- Removable front cover of a cleaning robot, giving access to the electronics. Cleaners pull it off by its left edge, at a finger notch in the side panel there, z 560 to 640.
- Datum: floor under the drive axle; x forward, y left, z up, in mm.
- It continues the body's surface. Level sections ahead of x −25 follow |(x+25)/(f+25)|ⁿ + |y/h|ⁿ = 1, smoothly between:
  - z 325: f 452, h 330, n 3.4
  - z 475: 437, 323, 3.25
  - z 635: 405, 315, 3.1
  - z 795: 357, 305, 2.9
  - z 935: 301, 293, 2.75
- Neighbours: panel below ends at z 345, panel above starts at z 841. Side panels end 1 mm behind an arc through (x, z) 354, 240; 289, 630; 118, 1078.
- Magnet pads are bonded inside at y ±86, z 362 and 820.
- Knocks from trolleys; splashes.
- 200 a year, with little money for tooling.

At 200 a year with little tooling money, a steel mould for a cover about half a metre square is out. I vacuum form it from ABS sheet, which needs one simple mould, takes knocks and bonds to the magnet pads.

The shape suits forming. Everything ahead of the side arc faces forward, so the part leaves its mould straight to the front without undercuts. The curve in both directions stiffens it, and a 3 mm wall does without ribs; a trolley knock is still to be tested.

The edges are trimmed on a router, because a formed edge is never exact. They run from z 347 to 839 and 1 mm ahead of the arc, which leaves an even 2 mm gap to all four neighbours, except at the finger notch. That lets the door come off without rubbing.

It weighs about 0.31 m² × 3 mm × 1.05 g/cm³ = 1 kg, light enough for magnets. There are no holes or hinges in it.

CAD program (CadQuery, mm):

```python
"""Door."""

import math
import cadquery as cq

SKIN = [(80, 450, -262, 341, 3.6), (225, 454, -272, 335, 3.5), (325, 452, -286, 330, 3.4), (475, 437, -293, 323, 3.25), (635, 405, -297, 315, 3.1),
        (795, 357, -338, 305, 2.9), (935, 301, -376, 293, 2.75), (1075, 238, -372, 280, 2.6), (1125, 214, -366, 275, 2.55)]
SKIN_LEVELS, ROUND = range(80, 1121, 80), range(180, 540, 10)
WIDEST_X, REAR_FULLNESS = -25, 6
WALL = 3
SEAM = 2
SILL_Z = 346
BROW_Z = 840
FRONT_SEAM = [(354, 240), (289, 630), (118, 1078)]  # an arc in side view


def row_at(rows, z):
    """Front, rear, half width and fullness at any height, on a smooth curve through the rows."""
    def rate(i, j):
        a, b = rows[max(i - 1, 0)], rows[min(i + 1, len(rows) - 1)]
        return (b[j] - a[j]) / (b[0] - a[0])
    k = max(min(sum(r[0] <= z for r in rows) - 1, len(rows) - 2), 0)
    h = rows[k + 1][0] - rows[k][0]
    t = (z - rows[k][0]) / h
    return [(1 + 2 * t) * (1 - t) ** 2 * rows[k][j] + t * (1 - t) ** 2 * h * rate(k, j) + t * t * (3 - 2 * t) * rows[k + 1][j] + t * t * (t - 1) * h * rate(k + 1, j) for j in range(1, len(rows[0]))]


def spot(rows, z, angle):
    front, rear, half, fullness = row_at(rows, z)
    c, s = math.cos(math.radians(angle)), math.sin(math.radians(angle))
    n, length = (fullness, front - WIDEST_X) if c > 0 else (REAR_FULLNESS, WIDEST_X - rear)
    q = (abs(c) ** n + abs(s) ** n) ** (-1 / n)
    return cq.Vector(WIDEST_X + length * c * q, half * s * q, z)


def outward(rows, z, angle):
    return (spot(rows, z, angle + 0.1) - spot(rows, z, angle - 0.1)).cross(spot(rows, z + 1, angle) - spot(rows, z - 1, angle)).normalized()


def sunk(rows, z, angle, depth):
    """The point at height z that lies depth under the surface."""
    n = outward(rows, z, angle)
    return spot(rows, z, angle) - cq.Vector(n.x, n.y, 0) * (depth / (1 - n.z ** 2))


def ring(points):
    return cq.Wire.assembleEdges([cq.Edge.makeSpline(points, periodic=True, parameters=list(range(len(points) + 1)))])


def skin(depth=0):
    rings = [ring([sunk(SKIN, z, angle, depth) for angle in ROUND]) for z in SKIN_LEVELS]
    return cq.Workplane(obj=cq.Solid.makeLoft(rings))


def seam_disc(gap):
    """In side view: all that lies behind the front seam, moved forward by gap."""
    arc = cq.Edge.makeThreePointArc(*(cq.Vector(x, z, 0) for x, z in FRONT_SEAM))
    center = arc.arcCenter()
    return cq.Workplane("XZ").moveTo(center.x, center.y).circle(arc.radius() + gap).extrude(400, both=True)


z0 = SILL_Z + SEAM / 2
z1 = BROW_Z - SEAM / 2

band = cq.Workplane("XY", origin=(0, 0, z0)).box(500, 800, z1 - z0, centered=(False, True, False))

result = skin().cut(skin(WALL)).intersect(band).cut(seam_disc(SEAM / 2))
```
